Behind a saw's stand, a 10 mm fence plate lines up long bars, and one post must carry it from the stand's deck. From the deck's top and the outer face of the 4 mm back wall, which rises 55 mm above the deck, the fence's two countersunk M10 x 20 screws sit 180 mm behind the wall, at heights of 273 and 367 mm, and enter the post sideways. A bar swung against the fence's top edge, 428 mm up, may push it sideways with 300 N; coolant drips on the post, and 300 are made a year.

The fence hangs well behind the stand, so the post has to pass the back wall and then climb. I cut it as one flat piece from 12 mm S235 plate by laser, with no bends. Its foot is welded to the deck and runs out through a slot in the wall, 55 mm high. The slot is 12.4 mm wide and reaches down to the deck, so with the deck weld alone coolant would seep out through the 0.2 mm left on each side. Both sides of the foot are therefore also welded to the wall, over the whole 55 mm, and these seams run unbroken into the deck weld, which goes round the foot. From there the arm leans back and up to an upright head 55 mm wide, which ends 390 mm above the deck.

The push acts across the plate's thin direction, so thickness matters most. The foot stands on 36 mm of deck, and 300 N acts 428 mm higher. Without help from the wall welds, 128 N m on a modulus of 36 x 12² / 6 = 864 mm³ gives 149 MPa, against a yield of 235. Twist adds to that, so this joint is to be tested.

The 12 mm also holds the thread. The M10 screws pass through the 10 mm fence and engage 10 mm in tapped holes, so no nuts are needed behind.

The model, in OpenSCAD:

```openscad
// Fence post.
//
// x runs from the stand's left side, y from its front and z from its bottom:
// the deck's top is at z = 450, the back wall's outer face at y = 670.

$fn = 96;

STAND_H = 505;
DECK_Z = 450;
JAW_X = 1050;
POST_X = [JAW_X + 11, JAW_X + 23];
FENCE_SCREWS = [for (z = [723, 817]) [850, z]];

// the foot, up to STAND_H, is welded to the deck and to both edges of the wall's slot, in one unbroken seam
outline = [
    [630, DECK_Z], [760, DECK_Z], [870, 690], [870, 840],
    [815, 840], [815, 700], [715, STAND_H], [630, STAND_H]
];

module post() {
    translate([POST_X[0], 0, 0])
        rotate([90, 0, 90])
            linear_extrude(height = POST_X[1] - POST_X[0])
                difference() {
                    polygon(outline);
                    for (p = FENCE_SCREWS)
                        translate(p) circle(d = 10);
                }
}

post();
```
